Job: take the drive from the motor pinion of a small servo, in a gap 1.5 mm high.

- Motor pinion: 10 teeth, module 0.3, 20 degrees, shift +0.3, reaching from below the deck to 1.5 mm above it, at 8.25 mm centres. Ratio 4.5 to 1.
- The wheel turns between the deck, z = 0, and another wheel at z = 1.5.
- A fixed wall curves round its axis at 7.2 mm radius.
- It is fixed to an 11-tooth pinion, module 0.3, 20 degrees, shift +0.3, whose teeth are turned down to a 3.5 mm stub from z = 0.3 to 1.1.
- 0.042 N m at the peak, and up to 3,400 rpm. The grease film is thin, and the housing is open to the air.
- 20,000 a year.

Force is not the problem here: 0.042 N m / 6.75 mm is 6 N. The height is. A wheel 0.8 mm thick fills the stub and leaves 0.3 mm to the deck and 0.4 mm to the wheel above. Its tooth roots then see about 65 MPa.

The pinion and centres call for 45 teeth with a shift of -0.3. The tips lie at 6.96 mm radius, 0.24 mm inside the wall.

Brass would be strong enough, but this wheel runs at 3,400 rpm, so I choose free-cutting steel for wear. It still turns, broaches and hobs easily. Blackening alone hardly keeps rust off in the open housing, so the wheel is oiled straight after it: the black layer holds the oil, and that protects the steel.

The hole has the pinion's own tooth form, 0.04 mm under the 3.5 mm stub. With only 0.8 mm of length to grip, a plain round press would be doubtful; here the teeth take the torque.

CAD program (build123d, mm):

```python
"""First wheel. Its underside lies at z = 0 here, which is 0.3 mm above the deck."""

import functools
import math
from collections import namedtuple
from build123d import *

Teeth = namedtuple("Teeth", "module count shift pressure_angle thinning")
wheel1_teeth = Teeth(0.3, 45, -0.3, 20, 0.04)
pinion1_teeth = Teeth(0.3, 11, 0.3, 20, 0.02)
stub_press = 0.04
wheel1_t = 0.8
stub1_d = 3.5


def tip_d(teeth):
    return teeth.module * (teeth.count + 2 + 2 * teeth.shift)


def root_d(teeth):
    return teeth.module * (teeth.count - 2.5 + 2 * teeth.shift)


@functools.cache
def gear_outline(teeth, outside=None):
    """Involute teeth with one on +X, turned down to the diameter outside if it is given."""
    module, count, shift, pressure_angle, thinning = teeth
    alpha = math.radians(pressure_angle)
    base, root, tip = module * count / 2 * math.cos(alpha), root_d(teeth) / 2, (outside or tip_d(teeth)) / 2
    foot = max(base, root)
    half = (math.pi / 2 + 2 * shift * math.tan(alpha) - thinning / module) / count + math.tan(alpha) - alpha

    def flank(r, side):
        roll = math.acos(base / max(r, foot))
        turn = side * (half - math.tan(roll) + roll)
        return r * math.cos(turn), r * math.sin(turn)

    with BuildSketch() as tooth:
        with BuildLine():
            for side in (-1, 1):
                ThreePointArc(flank(foot, side), flank(0.6 * foot + 0.4 * tip, side), flank(tip, side))
            ThreePointArc(flank(tip, -1), (tip, 0), flank(tip, 1))
            Polyline(flank(foot, -1), flank(root - module, -1), flank(root - module, 1), flank(foot, 1))
        make_face()
    with BuildSketch() as outline:
        Circle(root)
        with PolarLocations(0, count):
            add(tooth.sketch)
    return outline.sketch


def stub_hole(teeth, stub_d):
    """The broached hole that grips a pinion's stub."""
    return gear_outline(teeth, stub_d - stub_press)


with BuildPart() as wheel:
    extrude(gear_outline(wheel1_teeth), amount=wheel1_t)
    extrude(stub_hole(pinion1_teeth, stub1_d), amount=wheel1_t, mode=Mode.SUBTRACT)

result = wheel.part
```
